A fixed pivot for the levelling link of a palletizing robot has to stand on a milled seat of the iron turret, 120 mm long and 80 wide. Taking the seat's front edge and near side as zero, the pivot's axis runs across the seat 36 mm back and 173 mm up; its 40 mm pin is held from 16 mm outside the near side to 40 mm inside it, with a 78 mm cap on the near end screwed on by six M5 on a 61 mm circle, and the link's eye, 83 mm across, turns from 46 to 93 mm, and its 80 mm bearing covers stand out 5 mm further on both sides. When the elbow hits its stop, the link pushes with 36 kN, forwards and down at 42° from the vertical. The place must be repeatable after removal, and 300 are needed a year.

The push points 120 mm ahead of the foot's front edge, so it tries to tip the post forwards with 26.8 × 0.12 = 3.2 kN m. The screws at the back matter most. Five of the six M8 stand in a row in the link's plane, and the rearmost see about 10 kN.

The link runs beside the pin's boss, which bends the post sideways too. A wall about 19 mm thick rises to the boss, is backed on the far side up to just below the link's eye, and has two ribs on the near side.

I estimate 240 MPa at the corner of rib and boss, still to be tested. Grey iron would be close to breaking there; ductile iron yields at 320. The corner has a 5 mm radius, because a sharp one would raise the stress just where it is highest. The shape suits a sand casting made on its side. The foot's top and ends run up to 46 mm along the pull and would tear the sand without draft, so the foot tapers by 1.5° from the parting, from 14.7 mm thick there to 13.5 at its far edge. Screw heads would sit crooked on that slope, so the six bear on 15 mm spot faces 12 mm above the sole, deep enough to clean up on a thin casting too. The sole is milled first, as the datum. Two 8 mm dowels fix the place; they sit under the boss, where no screwdriver reaches.

CAD program (CadQuery, mm):

```python
"""Link post, in the robot's coordinates: x runs to the back, y to the far side, z up.

The seat's front edge lies at x = 48, its near side at y = 82 and its face at z = 445.
"""

import math
import cadquery as cq


def polar(radius, angle, centre=(0, 0)):
    return (centre[0] + radius * math.cos(math.radians(angle)), centre[1] + radius * math.sin(math.radians(angle)))


SHOULDER = (-200, 470)
POST_PIN = polar(320, 27.5, SHOULDER)  # from the robot's shoulder axis to the post's pin
DRAFT = 1.5
STOCK = 3
LEAD = 0.8  # lead-in of seats and spigots
PIN_BORE = 40
BOSS_D, BOSS_NEAR, BOSS_FAR = 82, 66, 122  # the pin's boss: diameter, near face and far face
CAP_CIRCLE = 61
PEDESTAL_X, PEDESTAL_Y, PEDESTAL_TOP = (48, 168), (82, 162), 445
POST_FOOT, POST_EDGE = 12, 13.5  # from the sole to the seats of the screw heads, and to the cast top at the far edge
SCREW_FACE = 15
SCREW_HOLE = 9
DOWEL_HOLE = 8.03
RIB_CORNER = 5  # radius between the ribs and the boss, where the stress is highest
POST_SCREWS = [(157, 93), *[(59 + 24.5 * k, 151) for k in range(5)]]  # the far row stands in the rear link's plane
POST_DOWELS = [(59, 93), (104, 93)]
POST_PARTING = 116


def outline(points):
    """A polygon; a corner's third number is its own radius."""
    sketch = cq.Sketch().polygon([p[:2] for p in [*points, points[0]]])
    for x, z, *radius in points:
        if radius:
            corner = cq.selectors.NearestToPointSelector((x, z, 0))
            sketch = sketch.reset().vertices(corner).fillet(radius[0])
    return sketch.reset()


def rising(face, start, end, taper=DRAFT, edge=0):
    """A face drawn as (x, z), raised from one y to another; it narrows on its way."""
    solid = cq.Workplane("XZ", origin=(0, start, 0)).placeSketch(face).extrude(abs(end - start), taper=taper)
    if edge:
        solid = solid.faces("<Y").edges().fillet(edge)
    return solid if end < start else solid.mirror("XZ", (0, start, 0))


def slab(face, near, far, parting, edge=0):
    """A face drawn as (x, z), drafted from the parting to both sides."""
    return rising(face, parting, near, DRAFT, edge).union(rising(face, parting, far, DRAFT, edge))


def spun(profile):
    """A profile of (diameter, y) turned about Y."""
    return cq.Workplane("XY").polyline([(d / 2, y) for d, y in profile]).close().revolve(360, (0, 0, 0), (0, 1, 0))


(x0, x1), (y0, y1), (px, pz), foot = PEDESTAL_X, PEDESTAL_Y, POST_PIN, PEDESTAL_TOP + POST_FOOT
draft = (y1 - POST_PARTING) * math.tan(math.radians(DRAFT))  # what each side of the foot loses from the parting to the far edge
low, high = PEDESTAL_TOP - STOCK - draft, PEDESTAL_TOP + POST_EDGE + draft

post = slab(outline([(x0, low), (x1, low), (x1, high), (x0, high)]), y0, y1, POST_PARTING)
post = post.faces("<Y or >Y").edges("|Z").fillet(8)  # the foot's upright corners

web = outline([(x0 + 1, foot - 3), (x1 - 1, foot - 3), (px + 46, pz + 44, 44), (px - 42, pz + 44, 42)])
post = post.union(slab(web, 102, BOSS_FAR - 1, POST_PARTING, 2))

back = outline([(x0 + 2, foot - 3), (x1 - 2, foot - 3), (px + 62, pz - 58, 6), (px - 36, pz - 58, 6)])
post = post.union(rising(back, POST_PARTING, 141, DRAFT, 3))  # the back, under the link's eye

boss = cq.Sketch().push([POST_PIN]).circle(BOSS_D / 2).reset()
post = post.union(slab(boss, BOSS_NEAR, BOSS_FAR, POST_PARTING))

for x, top in ((78, px - 9), (131, px + 13)):
    rib = outline([(x - 8, foot - 3), (x + 8, foot - 3), (top + 7, pz - 25), (top - 7, pz - 25)])
    post = post.union(rising(rib, 103, y0 + 1, 3, 3))
post = post.edges(
    cq.selectors.BoxSelector((x0 - 20, y0, pz - BOSS_D / 2), (x1, 101, pz - 25))
).fillet(RIB_CORNER)  # where the ribs run into the boss

pocket = outline([(90, foot + 16, 4), (114, foot + 16, 4), (px + 3, pz - 44, 3.5)])
post = post.cut(rising(pocket, 101, 116, 3))

# sole
sole = cq.Workplane("XY", origin=(sum(PEDESTAL_X) / 2, sum(PEDESTAL_Y) / 2, PEDESTAL_TOP))
post = post.cut(sole.rect(150, 110).extrude(-10))  # the cast sole is drafted too

# seats of the screw heads, foot screws and dowels
seats = cq.Workplane("XY", origin=(0, 0, foot)).pushPoints(POST_SCREWS).circle(SCREW_FACE / 2).extrude(STOCK)
screws = cq.Workplane("XY", origin=(0, 0, PEDESTAL_TOP)).pushPoints(POST_SCREWS).circle(SCREW_HOLE / 2).extrude(POST_FOOT + 3)
dowels = cq.Workplane("XY", origin=(0, 0, PEDESTAL_TOP)).pushPoints(POST_DOWELS).circle(DOWEL_HOLE / 2).extrude(POST_FOOT + 4)
post = post.cut(seats).cut(screws).cut(dowels)

# pin bore
depth = BOSS_FAR - BOSS_NEAR + STOCK + 1
bore = spun([(0, 0), (PIN_BORE + 2 * LEAD, 0), (PIN_BORE, LEAD), (PIN_BORE, depth), (0, depth)])
post = post.cut(bore.translate((px, BOSS_NEAR, pz)))

# cap screws, M5 with 12 of thread
tip = 13.6 + 2.1 * math.tan(math.radians(20))
cap_screw = spun([(0, -1), (5, -1), (5, 12), (4.2, 12), (4.2, 13.6), (0, tip)])
for k in range(6):
    x, z = polar(CAP_CIRCLE / 2, 30 + 60 * k, POST_PIN)
    post = post.cut(cap_screw.translate((x, BOSS_NEAR, z)))

result = post
```
